- Presses a friction lining in a dry slip clutch, and keeps the slip from reaching the springs behind it.
- Lining: 37 mm outside, 22.2 mm inside, flat. It wears by up to 1 mm, and the ring must follow.
- Spring: a disc spring pushes with 2.3 kN on a narrow circle 22.4 mm across, on the other face.
- Hub through the middle: 22 mm round with two flats 19 mm apart. The ring slides on it but may not turn.
- Torque from the lining: 12 N m, half of the clutch's slip.
- A chain runs round the clutch, 19.2 mm from the axis.
- Dry, dusty air; friction heat in short bursts.
- 100 a year.

The spring pushes close to the bore while the lining lies further out, so the ring must be stiff enough to spread 2.3 kN over the whole face. I make it 4.5 mm thick and 37 mm across, the same as the lining, which also keeps it clear of the chain.

The bore copies the hub with 0.2 mm of play: 22.2 mm round and 19.2 mm across two flats. It slides as the lining wears and passes its 12 N m to the flats. Each flat is 11 mm wide, and only half of it bears, so the peak pressure is about 130 MPa (3 × 6,000 / (4.5 × 5.55²)). C45 carries that.

A flat part with a shaped hole suits the laser, which cuts the flats at no extra cost. Both faces are then ground, because the lining needs a flat, smooth partner and the spring an even seat. Blackening keeps off rust mainly by the oil it holds, and oil would spoil the dry lining's friction. So the ring is degreased before assembly, and the protection that is left is slight.

The part in FreeCAD (millimetres):

```python
"""Pressure ring. Slides on the hub's flats, so that a slip does not turn the springs behind it."""

import FreeCAD as App
import Part
from FreeCAD import Vector

CLUTCH_D = 37
CLUTCH_FLATS = 19
CLUTCH_PLAY = 0.2
CLUTCH_HUB_D = 22
PRESSURE_RING_T = 4.5

ring = Part.makeCylinder(CLUTCH_D / 2, PRESSURE_RING_T)

flats = CLUTCH_FLATS + CLUTCH_PLAY
bore = Part.makeCylinder((CLUTCH_HUB_D + CLUTCH_PLAY) / 2, PRESSURE_RING_T)
bore = bore.common(
    Part.makeBox(CLUTCH_D, flats, PRESSURE_RING_T, Vector(-CLUTCH_D / 2, -flats / 2, 0))
)
ring = ring.cut(bore)

result = ring
Part.show(result)
```
